In this servo one gear turns on a pin that stands on a fixed post, and its wheel must mesh well below the post's top. Z 0 is that top. The post is 5.6 mm across there and widens to 6.0 mm at Z -4.1.

The driving pinion has 11 teeth, module 0.3, 20°, shift +0.4, in reach from Z -4.7 to -1.9, centres 9.0 mm apart, ratio 4.45:1. Other gears pass below Z -4.7 and above Z -1.9 on the pinion's axis; keep 0.6 mm from both.

Your wheel must turn a steel pinion that stands on the post: 10 teeth, module 0.4, shift +0.4, turned down to 4.4 mm across the tips from Z 0 to 2, full teeth above. Torque is at most 0.33 N·m. Centres may close by 0.06 mm. 50,000 a year, greased.

The teeth have to lie between Z -4.1 and -2.5 while the pinion starts at Z 0, so the wheel becomes a hat that drops over the post. The toothed rim is 1.6 mm wide. A sleeve 8 mm across rises from it to Z 2, recessed to 6.6 mm, which clears the post by 0.3 mm at its widest.

The recess ends 0.1 mm above the post, so the steel pinion runs on the post and the brass doesn't rub. The 1.9 mm of brass left on top is broached with the pinion's tooth form, 0.02 mm tight on the tips, and teeth carry the torque.

There are 49 teeth, shifted by -0.4 and thinned by 0.07 mm for backlash. They see 0.33 / 0.00735 = 45 N, roughly 230 MPa at the root. Brass bar stands that, and it turns, broaches and hobs easily.

The model, in CadQuery:

```python
"""Second wheel. Its underside is on z = 0 here, so the post's top, Z 0 in the brief, is at z = 4.1."""

import math
import cadquery as cq

LEAD_IN = 0.3


class Gear:
    # most of the backlash comes off the wheels, so that the pinions keep a land on their tips
    def __init__(self, module, teeth, shift, width, backlash=0.01, pressure=20):
        self.module = module
        self.teeth = teeth
        self.shift = shift
        self.width = width
        self.backlash = backlash
        self.pressure = pressure

    @property
    def pitch_r(self):
        return self.module * self.teeth / 2

    @property
    def tip_r(self):
        return self.pitch_r + self.module * (1 + self.shift)

    @property
    def root_r(self):
        return self.pitch_r - self.module * (1.25 - self.shift)


SHIFT = 0.4
WHEEL_2 = Gear(0.3, 49, -SHIFT, 1.6, 0.07)
PINION_2 = Gear(0.4, 10, SHIFT, 5)
STUB_2 = (4.4, 2)
PILOT_2 = 3.4
PRESS = 0.02
HAT_D, HAT_RECESS, HAT_H = 8, (6.6, 4.2), 6.1  # the second wheel stands over the post


def teeth(gear, tip_r=None, root_r=None):
    """Involute teeth with round roots, the first one on +X; tip_r and root_r cut them short."""
    tip_r, root_r = tip_r or gear.tip_r, root_r or gear.root_r
    alpha = math.radians(gear.pressure)
    base_r = gear.pitch_r * math.cos(alpha)
    thick = gear.module * (math.pi / 2 + 2 * gear.shift * math.tan(alpha)) - gear.backlash
    start_r = max(root_r + 0.35 * gear.module, base_r)
    radii = [start_r + (tip_r - start_r) * (k / 4) ** 1.5 for k in range(5)]

    def half(r):
        roll = math.acos(min(1, base_r / r))
        return thick / (2 * gear.pitch_r) + math.tan(alpha) - alpha - math.tan(roll) + roll

    def at(r, angle):
        return r * math.cos(angle), r * math.sin(angle)

    step = 2 * math.pi / gear.teeth
    plan = cq.Workplane("XY").moveTo(*at(start_r, -half(start_r)))
    for mid in (k * step for k in range(gear.teeth)):
        plan = (
            plan.spline([at(r, mid - half(r)) for r in radii[1:]], includeCurrent=True)
            .threePointArc(at(tip_r, mid), at(tip_r, mid + half(tip_r)))
            .spline([at(r, mid + half(r)) for r in reversed(radii[:-1])], includeCurrent=True)
            .threePointArc(at(root_r, mid + step / 2), at(start_r, mid + step - half(start_r)))
        )
    return plan.close()


def toothed_hole(gear, stub, pilot):
    """Takes a pinion's stub, tight on the tips of its teeth."""
    return teeth(gear, tip_r=(stub[0] - PRESS) / 2, root_r=pilot / 2)


hat = cq.Workplane("XY").circle(HAT_D / 2).extrude(HAT_H).faces(">Z").edges().chamfer(LEAD_IN)
recess = cq.Workplane("XY").circle(HAT_RECESS[0] / 2).extrude(HAT_RECESS[1])

wheel = (
    teeth(WHEEL_2)
    .extrude(WHEEL_2.width)
    .union(hat)
    .cut(recess)
    .cut(toothed_hole(PINION_2, STUB_2, PILOT_2).extrude(HAT_H))
)

result = wheel
```
